Office clerks will clamp their own pens, 8 to 12 mm thick and up to 40 g, into a plotter, and change them by hand. The holder sits on the front of a flat slide that moves up and down, and is fixed by two M3 screws 35 mm apart, in a line parallel to the pen and 4.5 mm to one side of it. A thumb screw with 20 mm of M4 thread does the clamping and is turned many times a year. Thick or thin, the pen must stay on the same line seen from the front, and it may not tilt when it presses on the paper with 2 N. The holder rides on the lifted mass, so it should be light. The quantity is 1,000 a year.

Two seats and one screw between them hold a pen without tilt, so the holder is a bridge on two flanges: the pen passes through both legs and the screw presses from the front. Each seat is a 13 mm round hole that runs into a 90 degree V toward the slide. Seen from the front, the V keeps every pen on the same line, whatever its thickness.

The shape suits moulding, and 30 % glass in the nylon keeps the 2.5 mm legs stiff. The space under the bridge has 2 degrees of draft for the core, and slides in the mould form the pen's holes.

The bridge's front is 4 mm thick, with a 5 mm hole for an M4 heat-set insert, because a thread cut in the plastic would wear with frequent use. The flanges are 3 mm thick and 44 mm long overall, so that the screws sit outside the bridge and can be reached once the pen is out.

CAD program (build123d, mm):

```python
"""Pen holder."""

from math import hypot, radians, sin, tan
from build123d import *

M3_CLEAR = 3.4
HOLDER_WIDE, HOLDER_LENGTH, HOLDER_BRIDGE, HOLDER_DEPTH = 18, 44, 20, 24
HOLDER_FLANGE, HOLDER_LEG, HOLDER_FRONT, HOLDER_DRAFT = 3, 2.5, 4, 2
HOLDER_SCREW_X, HOLDER_SCREW_Y = 4.5, 17.5
PEN_HOLE, PEN_HOLE_Z, PEN_VEE_ROOT = 13, 12.5, 2
INSERT_HOLE = 5  # for an M4 heat-set insert


def corners_at(sketch, *points):
    """The sketch's corners that lie at these points."""
    return [v for v in sketch.vertices() if any(hypot(v.X - x, v.Y - y) < 0.01 for x, y in points)]


def mirrored(*half):
    """A whole outline from its right half, listed from bottom to top."""
    return [*half, *[(-x, y) for x, y in reversed(half)]]


HOLDER_SCREWS = [(HOLDER_SCREW_X, s * HOLDER_SCREW_Y) for s in (-1, 1)]


def pen_seat():
    """Section of the holes for the pen, (x, z): round for 12.7 mm, with a V that centres thinner pens."""
    touch = PEN_HOLE / 2 * sin(radians(45))
    with BuildSketch() as seat:
        with BuildLine():
            ThreePointArc((touch, PEN_HOLE_Z - touch), (0, PEN_HOLE_Z + PEN_HOLE / 2), (-touch, PEN_HOLE_Z - touch))
            FilletPolyline((-touch, PEN_HOLE_Z - touch), (0, PEN_HOLE_Z - 2 * touch), (touch, PEN_HOLE_Z - touch), radius=PEN_VEE_ROOT)
        make_face()
    return seat.sketch


def holder_arch():
    """The room under the holder's bridge, (y, z)."""
    high, half = HOLDER_DEPTH - HOLDER_FRONT, HOLDER_BRIDGE / 2 - HOLDER_LEG
    with BuildSketch() as arch:
        Polygon(*mirrored((half + high * tan(radians(HOLDER_DRAFT)), 0), (half, high)), align=None)
        fillet(arch.vertices().group_by(Axis.Y)[-1], 0.6)
    return arch.sketch


def holder_body():
    """The holder's outside: a bridge on two flanges, Y along the pen."""
    foot = HOLDER_BRIDGE / 2 + (HOLDER_DEPTH - HOLDER_FLANGE) * tan(radians(HOLDER_DRAFT))
    with BuildPart() as body:
        with BuildSketch(Plane.YZ) as side:
            Polygon(*mirrored((HOLDER_LENGTH / 2, 0), (HOLDER_LENGTH / 2 - 0.1, HOLDER_FLANGE), (foot, HOLDER_FLANGE), (HOLDER_BRIDGE / 2, HOLDER_DEPTH)), align=None)
            fillet(side.vertices().group_by(Axis.Y)[-1], 1.5)
            fillet(corners_at(side, (foot, HOLDER_FLANGE), (-foot, HOLDER_FLANGE)), 1)
        extrude(amount=HOLDER_WIDE, both=True)
        with BuildSketch():
            RectangleRounded(HOLDER_WIDE + 0.6, HOLDER_LENGTH, 2)
        extrude(amount=HOLDER_DEPTH, taper=1, mode=Mode.INTERSECT)
    return body.part


with BuildPart() as holder:
    add(holder_body())
    extrude(Plane.YZ * holder_arch(), amount=HOLDER_WIDE, both=True, mode=Mode.SUBTRACT)
    extrude(Plane.XZ * pen_seat(), amount=HOLDER_LENGTH, both=True, mode=Mode.SUBTRACT)
    Hole(INSERT_HOLE / 2)
    with Locations(*HOLDER_SCREWS):
        Hole(M3_CLEAR / 2)

result = holder.part
```
